The front end of a panel's hinge rod needs a support that also stops the rod and panel from sliding forward. The rod is 10 mm in diameter and lies 19.3 mm above a 25.4 mm wide aluminium rail with a 1.5 mm wall. Taking the front face of the panel's foremost hinge bracket as datum, the rod ends 36 mm ahead of it. The bracket turns 34° on the rod right beside this part, and its lower edge stays about 9 mm above the rail. Expect 60 N across the rod and 27 N of forward thrust from the bracket when deck and rover both tip nose-down. Two a year, used outdoors in dry weather.

A blind hole does both jobs. The socket's mouth stands 0.6 mm ahead of the bracket, which turns freely and then leans on that face when the panel slides forward. The 10.5 mm hole is 35.4 mm deep in a 42 mm body, so 6.6 mm of solid end stops the rod.

The foot is 72 mm long and 5 mm thick. It runs back under the bracket with about 4 mm to spare. Its two 4.2 mm screws are 58 mm apart, and the thrust lifts one of them with only 27 × 19.3 / 58 = 9 N.

I print it in PETG, standing on its foot, which gives the foot a flat seat. The rod's hole then lies flat, so its roof comes to a point and needs no support inside. The body widens towards its closed end and rises 30 mm above the rod's axis.

The part in CadQuery (millimetres):

```python
"""Front socket.

It stands on the rail at z = 0, with the rod's axis over y = 0. Its mouth is at x = 0, 0.6 mm ahead of the bracket's front face.
The part is drawn turned round: its +x, here called REAR, points forward once it is fitted, while ROD_X, EAR_X and SOCKET_X count x to the rear.
"""

import cadquery as cq

TUBE = 25.4
HALF = TUBE / 2
CHANNEL_WIDE = 29
CLEAR = {3: 3.4, 4: 4.5, 5: 5.3, 6: 6.6, 8: 8.4, 10: 10.2, 12: 12.2}  # hole for each bolt
DECK_Z = 387
DECK_TOP = DECK_Z + HALF
LOOSE = 0.6  # end float between sawn, bent and printed pieces
ROD_D = 10
ROD_Z = 419
ROD_X = (-226, 282)
ROD_PLAY = 0.5
ROD_HIGH = ROD_Z - DECK_TOP
PANEL_CHANNELS = [(-172.5, -1), (3.5, -1), (176.5, 1)]
EAR_T = 3
EAR_BACK = CHANNEL_WIDE / 2 + EAR_T  # from the bolts to the ear's outer face
EAR_X = [x + way * EAR_BACK for x, way in PANEL_CHANNELS]
FOOT_T = 5
SOCKET_LONG, SOCKET_FOOT, SOCKET_D = 42, 8, 34
REAR_FLOAT = 1.5  # the front bracket alone locates the panel lengthwise
SOCKET_X = (EAR_X[0] - LOOSE, EAR_X[2] + REAR_FLOAT)


def mirrored(half):
    return [*half, *[(-x, y) for x, y in reversed(half)]]


def teardrop(d, depth):
    """A hole that is printed lying: its roof comes to a point."""
    c = d / 2 * 0.5**0.5
    return (
        cq.Workplane("YZ", origin=(0, 0, ROD_HIGH))
        .moveTo(-c, c)
        .threePointArc((0, -d / 2), (c, c))
        .lineTo(0, 2 * c)
        .close()
        .extrude(depth)
    )


deep = SOCKET_X[0] - ROD_X[0]

a, top, mouth = SOCKET_D / 2 + 3, ROD_HIGH + 30, SOCKET_LONG - 18

front = (
    cq.Workplane("YZ")
    .polyline(mirrored([(a - 8, 0), (a - 8, 8), (a - 6, top - 4)]))
    .close()
    .extrude(mouth)
    .edges("|X and >Z")
    .fillet(8)
)
back = (
    cq.Workplane("YZ", origin=(mouth, 0, 0))
    .polyline(mirrored([(a, 0), (a, ROD_HIGH + 6), (a - 7, top)]))
    .close()
    .extrude(SOCKET_LONG - mouth)
    .edges("|X")
    .filter(lambda e: abs(e.Center().z - (ROD_HIGH + 6)) < 0.01)
    .fillet(25)
    .edges("|X and >Z")
    .fillet(8)
)
foot = (
    cq.Workplane("XY")
    .center(SOCKET_LONG / 2, 0)
    .rect(SOCKET_LONG + 2 * SOCKET_FOOT + 14, 22)
    .extrude(FOOT_T)
    .edges("|Z")
    .fillet(5)
)
bolts = (
    cq.Workplane("XY")
    .pushPoints([(-SOCKET_FOOT, 0), (SOCKET_LONG + SOCKET_FOOT, 0)])
    .circle(CLEAR[4] / 2)
    .extrude(FOOT_T)
)

result = front.union(back).union(foot).cut(teardrop(ROD_D + ROD_PLAY, deep)).cut(bolts)
```
